- The front apron of an indoor robot: it closes the space below the deck and holds seven distance sensors, each facing its own way.
- Datum: the floor under the middle of the axle; angles from straight ahead.
- Deck: underside at 130 mm, edge at radius 190. M3 screws come from above at radius 159.7, at 0 and ±44.8 degrees.
- Three sonar boards, 48 x 30, at 0 and ±44.8 degrees, middles 100.5 high. Two M2 holes, 42 apart, lie 12 above the middle; a 10.6 x 5.8 plug stands out behind, 8 below it. Board and sensors reach 16.6 forward of their seat.
- Four rangers, upright, 19 wide, at ±12.7 and ±32.2 degrees, middles 102.5 high, holes 37 apart. Each lead's 8.0 x 4.8 plug must pass behind, 7.9 to the robot's right.
- Tyres: 165 diameter, axle 82.5 high, 129 to 161 mm out on each side.
- Load: the sensors' weight and knocks from shoes. Dry rooms.
- 200 a year.

Each sensor needs a flat seat square to its own direction. A rolled curve gives none, so the apron is a strip of 1.5 mm 5052-H32 with eleven flat facets. Ten upright bends of 10 to 13 degrees part them, and their corners lie on one circle of 171.5 mm radius.

The sonar facets are 50 mm wide for the 48 mm boards. The ranger facets are 25 to 26 mm wide for the 19 mm sensors. With these facets the sonars reach 187 mm from the centre, so the deck's edge at 190 meets a wall first.

The strip ends at 58.5 degrees on each side, which leaves about 6 mm to the tyres.

Tabs fold inward from the three sonar facets only, each with a pressed-in M3 nut under a deck screw. Facets without a tab stop 3 mm below the deck. Windows behind the sonars clear their plugs, and slots behind the rangers pass the plug on each lead, so a sensor can be changed with its lead.

The part in build123d (millimetres):

```python
"""Skirt."""

from functools import cache
from math import cos, radians, sin, tan
from build123d import *

THICK, THIN = 2, 1.5  # 5052 sheet; every bend has an inside radius of one thickness
CLEAR = {2: 2.4, 3: 3.4, 4: 4.5}  # screw clearance holes
CLINCH_HOLE = 4.2  # M3 self-clinching nuts and standoffs
DECK_Z = 132
SKIRT_R, SKIRT_BOTTOM = 171.5, 54
SKIRT_CORNERS = (-58.5, -53.2, -36.4, -28, -17, -8.4, 8.4, 17, 28, 36.4, 53.2, 58.5)
SONAR_FACETS, RANGER_FACETS = (1, 5, 9), (2, 4, 6, 8)
SKIRT_SONAR_Z, SKIRT_RANGER_Z, SKIRT_TAB_HOLE = 100.5, 102.5, 7
SONAR_HOLES = (42, 24)
SONAR_PLUG = (0, -8)
RANGER_HOLES = 37
LEAD_SLOT, LEAD_SLOT_Y = (8.5, 5.2), 7.9  # behind each ranger, to the side of its middle; passes the three-way KK housing at the far end of the lead


def grid(size, at=(0, 0)):
    """The four corners of a rectangle."""
    return [(at[0] + i * size[0] / 2, at[1] + j * size[1] / 2) for j in (1, -1) for i in (-1, 1)]


def circle(d, angles, at=(0, 0)):
    return [(at[0] + d / 2 * cos(radians(a)), at[1] + d / 2 * sin(radians(a))) for a in angles]


def facet(k):
    """The outer face of a skirt facet (x across, y up from the floor, z outward) and its width."""
    middle, half = radians(SKIRT_CORNERS[k + 1] + SKIRT_CORNERS[k]) / 2, radians(SKIRT_CORNERS[k + 1] - SKIRT_CORNERS[k]) / 2
    out = Vector(sin(middle), -cos(middle), 0)
    return Plane(out * SKIRT_R * cos(half), (cos(middle), sin(middle), 0), out), 2 * SKIRT_R * sin(half)


def wall(plane, t, corners, mode=Mode.ADD):
    """A flat wall from the plane to t above it. A corner is (x, y) or (x, y, radius)."""
    with BuildSketch(plane) as outline:
        Polygon(*[c[:2] for c in corners], align=None)
        for x, y, radius in (c for c in corners if len(c) > 2):
            fillet(outline.vertices().sort_by_distance((x, y, 0))[0], radius)
    extrude(outline.sketch, amount=t, dir=plane.z_dir, mode=mode)


def fold(plane, t, at, heading, width, angle):
    """A bend that leaves a wall at a point, toward a heading in its plane; a positive angle turns up. Gives the plane of the next wall: origin at the middle of its root, y outward."""
    out = plane.x_dir * cos(radians(heading)) + plane.y_dir * sin(radians(heading))
    root = Plane(plane.from_local_coords(at), out.cross(plane.z_dir), plane.z_dir)
    hinge = Axis(root.from_local_coords((0, 0, 2 * t if angle > 0 else -t)), root.x_dir * (1 if angle > 0 else -1))
    section = Face(Wire.make_polygon([root.from_local_coords((x * width / 2, 0, z)) for x, z in ((-1, 0), (1, 0), (1, t), (-1, t))]))
    revolve(section, hinge, abs(angle))
    turn = Axis((0, 0, 0), hinge.direction)
    return Plane(hinge.position + (root.origin - hinge.position).rotate(turn, abs(angle)), root.x_dir, root.z_dir.rotate(turn, abs(angle)))


def flange(plane, t, at, heading, width, angle, length, radius=2):
    """A bend and a plain tab beyond it; gives the tab's plane."""
    tab = fold(plane, t, at, heading, width, angle)
    wall(tab, t, [(-width / 2, 0), (width / 2, 0), (width / 2, length, radius), (-width / 2, length, radius)])
    return tab


def holes(plane, depth, points, d):
    with BuildSketch(plane) as pattern:
        with Locations(*points):
            Circle(d / 2)
    extrude(pattern.sketch, amount=depth, dir=plane.z_dir, mode=Mode.SUBTRACT)


def windows(plane, depth, points, size, radius=1.5):
    with BuildSketch(plane) as pattern:
        with Locations(*points):
            RectangleRounded(*size, radius)
    extrude(pattern.sketch, amount=depth, dir=plane.z_dir, mode=Mode.SUBTRACT)


def sonar_seat(plane, y):
    """Two screw holes and the plug's window for a sonar board centred at that height."""
    holes(plane, THIN, grid(SONAR_HOLES, (0, y))[:2], CLEAR[2])
    windows(plane, THIN, [(SONAR_PLUG[0], y + SONAR_PLUG[1])], (16, 10))


@cache
def make_skirt():
    top, last = DECK_Z - THICK - 2 * THIN, len(SKIRT_CORNERS) - 2
    turns = [0, *[(SKIRT_CORNERS[k + 2] - SKIRT_CORNERS[k]) / 2 for k in range(last)], 0]
    with BuildPart() as skirt:
        for k in range(last + 1):
            outside, width = facet(k)
            inside = outside.offset(-THIN)
            left, right = (side * (width / 2 - 2 * THIN * tan(radians(turn / 2))) for side, turn in ((-1, turns[k]), (1, turns[k + 1])))
            wall(inside, THIN, [(left, SKIRT_BOTTOM, 4)[:3 if k == 0 else 2], (right, SKIRT_BOTTOM, 4)[:3 if k == last else 2], (right, top), (left, top)])
            if k < last:
                fold(inside, THIN, (right, (SKIRT_BOTTOM + top) / 2), 0, top - SKIRT_BOTTOM, -turns[k + 1])
            if k in SONAR_FACETS:
                sonar_seat(inside, SKIRT_SONAR_Z)
                tab = flange(inside, THIN, (0, top), 90, 24, -90, 2 * SKIRT_TAB_HOLE, 3)
                holes(tab, THIN, [(0, SKIRT_TAB_HOLE)], CLINCH_HOLE)
            if k in RANGER_FACETS:
                holes(inside, THIN, circle(RANGER_HOLES, (90, 270), (0, SKIRT_RANGER_Z)), CLEAR[3])
                windows(inside, THIN, [(-LEAD_SLOT_Y, SKIRT_RANGER_Z)], LEAD_SLOT[::-1], 0.8)
    return skirt.part


result = make_skirt()
```
